Each of a pool cleaner's four wheels needs a holder that fits under a flat roof in the tub and, at two of the places, can be set by hand to -4, 0 or +6 degrees. Taking the upright axis at the roof as datum, the tub has an 8.5 mm bore 10 mm deep, closed above by an 11 mm washer and a 3.5 mm screw, V-shaped grooves 2.05 mm wide and 1.45 mm deep from 30.85 to 34.65 mm out, stop ribs 12.1 mm behind the axis, and at the side places an outer wall 19.4 mm away with a 1.2 mm radius in the corner; the wheel, 50 mm across with a 22 mm long hub, turns 36.5 mm below the roof on a 7 mm pin with a 13.5 mm head, whose far end narrows to 5.5 mm and snaps out behind a face 32 mm from the head. A wheel may carry 43 N in sandy, chlorinated water, and 200,000 holders are needed a year.

One ABS moulding serves the steered and the fixed places, so a single tool makes all 200,000.

Two cheeks stand about 23.4 mm apart at the pin, 0.7 mm clear of the hub on each side. Their outer faces are 32 mm apart, which suits the pin's snap, and ribs stiffen them up to the bridge. The bores are 7.2 mm at the head end and 5.7 mm at the neck.

The bridge is 38 × 24 mm and 3 mm thick. Its ends are chamfered 1.2 mm on top to clear the radius in the corner, so it lies flat on the roof. The stem stands 10.2 mm high, 0.2 mm more than the bore is deep: the screw clamps the washer to the stem, and the fork can still turn.

A springy catch, 8 mm wide and 2.2 mm thick, carries the ridge, 1.4 mm high, that clicks into the grooves. Bending 1.4 mm over about 26 mm strains it by 0.7 %, which ABS bears.

CAD program (build123d, mm):

```python
"""Fork. Its origin is on the upright axis at the ground, 61.5 mm below the roof; Z is up, and the catch points along Y."""

import functools
import math
from build123d import *

WALL = 2.5
DRAFT = 1
RIB_DRAFT = 0.6
CORNER_R = 1.2
PLAY = 0.2  # added to the diameter of the pin's bores and to the height of the stem
JOINT_Z = 64  # dome on tub
DECK_Z = JOINT_Z - WALL
BIG_PILOT = 2.8
FLOOR_Z = 8
WHEEL_R = 25
AXLE_HEAD = 13.5
AXLE_D = 7
AXLE_NECK = 5.5
FORK_GAP, FORK_OUT, FORK_RIBS, FORK_W, BRIDGE_T = 23, 32, 38, 24, 3
BRIDGE_CHAMFER = CORNER_R  # it clears the radius inside the tub's skirt
STEM_D, STEM_BOSS_Z = 8, 71.5
CATCH_ROOT, CATCH_L, CATCH_W, CATCH_T = 7, 35, 8, 2.2
PEG_FROM, STEER_PEG_W, STEER_PEG_H = 31, 2, 1.4
SUB, KEEP = Mode.SUBTRACT, Mode.INTERSECT
ALONG_Y = Plane(origin=(0, 0, 0), x_dir=(-1, 0, 0), z_dir=(0, 1, 0))


def lean(height, angle=DRAFT):
    return height * math.tan(math.radians(angle))


def outline(*corners):
    """A polygon; a third number rounds that corner."""
    turn = sum(a[0] * b[1] - a[1] * b[0] for a, b in zip(corners, corners[1:] + corners[:1]))
    with BuildSketch() as sketch:
        Polygon(*[corner[:2] for corner in corners[::1 if turn > 0 else -1]], align=None)
        for u, v, *radius in corners:
            if radius:
                fillet(sketch.vertices().sort_by_distance((u, v, 0))[0], radius[0])
    return sketch.sketch


def patch(u0, u1, v0, v1, *radius):
    return outline((u0, v0, *radius), (u1, v0, *radius), (u1, v1, *radius), (u0, v1, *radius))


def drafted(shape, start, end, angle=DRAFT, plane=Plane.XY):
    """The shape drawn from start to end along the plane's normal, narrowing on its way."""
    with BuildPart() as body:
        extrude(shape, abs(end - start), dir=(0, 0, 1))
        if angle:
            draft(body.faces() - body.faces().filter_by(Plane.XY), Plane.XY, angle)
    return plane.offset(start).location * (body.part if end > start else body.part.mirror(Plane.XY))


def prism(shape, start, end, plane=Plane.XY):
    return drafted(shape, start, end, 0, plane)


def turned(*corners):
    """A profile of radii and heights, turned about Z."""
    with BuildPart() as body:
        with BuildSketch(Plane.XZ):
            add(outline(*corners))
        revolve(axis=Axis.Z)
    return body.part


def pin(d, start, end, angle=0, at=(0, 0), plane=Plane.XY):
    """A round pin or boss, d across at start; a positive angle narrows it toward end."""
    return plane.location * Pos(*at) * turned((0, start), (d / 2, start), (d / 2 - lean(abs(end - start), angle), end), (0, end))


def pilot(d, mouth, end, at=(0, 0)):
    """The cored hole for a tapping screw."""
    return pin(d + 0.1, mouth, end, RIB_DRAFT, at)


def steering_peg(play=0):
    """The ridge on the tip of a fork's catch; with play, its groove in the tub."""
    half = STEER_PEG_W / 2 + play / 2
    ridge = outline((-half, DECK_Z), (half, DECK_Z), (0.15, DECK_Z + STEER_PEG_H + play), (-0.15, DECK_Z + STEER_PEG_H + play))
    return prism(ridge, PEG_FROM - 3 * play, CATCH_L - 0.5 + 3 * play, ALONG_Y)


def fork_bores():
    """For the axle's head end and for its neck."""
    return [pin(d + PLAY, side * FORK_GAP / 2, side * FORK_RIBS / 2, at=(0, WHEEL_R), plane=Plane.YZ) for d, side in ((AXLE_D, -1), (AXLE_NECK, 1))]


@functools.cache
def make_fork():
    under, half = DECK_Z - BRIDGE_T, FORK_W / 2
    tip, end = half - 0.5, FORK_RIBS / 2
    flat, edge = end - BRIDGE_CHAMFER, DECK_Z - BRIDGE_CHAMFER
    with BuildSketch() as ribs:
        add(patch(-6, 6, WHEEL_R, under))
        add(patch(-3.6, 3.6, WHEEL_R + 11, under + 3, 1.5), mode=SUB)
        with Locations((0, WHEEL_R)):
            Circle(AXLE_HEAD / 2 + 1, mode=SUB)
    with BuildPart() as fork:
        add(prism(patch(-end, end, -half, half, 1), under, DECK_Z))
        add(prism(outline((-end, under), (end, under), (end, edge), (flat, DECK_Z), (-flat, DECK_Z), (-end, edge)), -FORK_W, FORK_W, Plane.XZ), mode=KEEP)
        add(prism(outline((-half, under), (-tip, WHEEL_R - tip, tip - 0.2), (tip, WHEEL_R - tip, tip - 0.2), (half, under)), -FORK_OUT / 2, FORK_OUT / 2, Plane.YZ))
        add(drafted(patch(-FORK_GAP / 2 - 0.4, FORK_GAP / 2 + 0.4, -20, 20), FLOOR_Z, under, RIB_DRAFT), mode=SUB)
        for side in (1, -1):
            add(prism(ribs.sketch, side * FORK_OUT / 2, side * FORK_RIBS / 2, Plane.YZ))
        for bore in fork_bores():
            add(bore, mode=SUB)
        add(prism(patch(-CATCH_W / 2 - 1.5, CATCH_W / 2 + 1.5, CATCH_ROOT, half + 1), under, DECK_Z), mode=SUB)
        add(prism(outline((-CATCH_W / 2, CATCH_ROOT), (CATCH_W / 2, CATCH_ROOT), (CATCH_W / 2, CATCH_L, 2.5), (-CATCH_W / 2, CATCH_L, 2.5)), DECK_Z - CATCH_T, DECK_Z))
        add(steering_peg())  # it clicks from groove to groove
        add(pin(STEM_D + 0.1, DECK_Z, STEM_BOSS_Z + PLAY, RIB_DRAFT))
        add(pilot(BIG_PILOT, STEM_BOSS_Z + PLAY, under), mode=SUB)
    return fork.part


result = make_fork()
```
